On a motor-driven slide, a ball screw's thrust bearing sits in a pocket in a bracket. This part keeps the bearing in.

Datum: bracket face and screw axis.

- The bearing's outside diameter is 30 mm. Its outer ring stands 0.2 mm proud of the face and must be gripped.
- Everything that turns lies within 17 mm diameter.
- Two M4 tapped holes lie 21 mm either side of the axis, on a horizontal line.
- A switch nut, 13 mm across flats, sits on the same face 13 mm to one side and 23.5 mm above the axis. A 10 mm round stop sits 13 mm to the other side, 24 mm above.
- The moving nut housing comes within 14 mm of the face.
- Thrust out of the pocket: 1,700 N at motor stall.
- Unheated mountain air, sometimes damp.
- Six a year.

A flat plate over the bearing is enough, laser-cut from 3.04 mm stainless 304 and tumbled. It needs no coating in damp air.

The 24 mm hole clears the turning parts and leaves a 3 mm band on the outer ring. Because the ring stands 0.2 mm proud, the plate grips the bearing before it touches the bracket. Each end then works as a clamp: it pivots at its outer edge, 28 mm from the axis, with the screw at 21 mm and the ring's edge at 15 mm. So 7/13 of the screw's pull reaches the bearing. Two M4 screws at 2.5 kN give 2.7 kN, against 1.7 kN of thrust.

The strips beside the hole are only 4 mm wide, but they bend no further than the 0.2 mm step allows. The 32 mm height passes under the switch nut with 1 mm to spare if a flat of the nut faces the plate; a corner would just touch. Plate and screw heads stand out about 7 mm, half the room before the nut housing.

CAD program (build123d, mm):

```python
"""Bearing retainer. z = 0 lies on the bearing's outer ring, 0.2 mm in front of the bracket's face; the origin is on the screw's axis."""

from build123d import *

T_SHEET = 3.04
CLEAR = {2.5: 2.9, 3: 3.4, 4: 4.5, 5: 5.5, 6: 6.6, 8: 9, 10: 11, 12: 13.5, 16: 17.5, 20: 22}
CUT = Mode.SUBTRACT
CENTRE = [(0, 0)]


def grid(xs, ys):
    return [(x, y) for x in xs for y in ys]


def both(v):
    return (-v, v)


def outline(points, plane=Plane.XY):
    """A closed sketch; a third number rounds that corner."""
    with BuildSketch(plane) as sketch:
        flat = [p[:2] for p in points]
        turn = sum(a[0] * b[1] - a[1] * b[0] for a, b in zip(flat, flat[1:] + flat[:1]))
        Polygon(*(flat if turn > 0 else flat[::-1]), align=None)
        for x, y, radius in (p for p in points if len(p) == 3):
            fillet(sketch.vertices().sort_by_distance((x, y, 0))[0], radius)
    return sketch.sketch


def oblong(x0, x1, y0, y1, radius, z=0):
    return outline([(x0, y0, radius), (x1, y0, radius), (x1, y1, radius), (x0, y1, radius)], Plane.XY.offset(z))


def flat_piece(shape, t, *holes):
    """A plate on z = 0 with through holes, each kind as (spots, diameter)."""
    with BuildPart() as piece:
        with BuildSketch():
            add(shape)
            if holes:
                add([Face(Wire.make_circle(d / 2, Plane((x, y, 0)))) for spots, d in holes for x, y in spots], mode=CUT)
        extrude(amount=t, dir=(0, 0, 1))
    return piece.part


RETAINER_SCREWS = grid(both(21), (0,))

result = flat_piece(oblong(-28, 28, -16, 16, 4), T_SHEET, (CENTRE, 24), (RETAINER_SCREWS, CLEAR[4]))
```
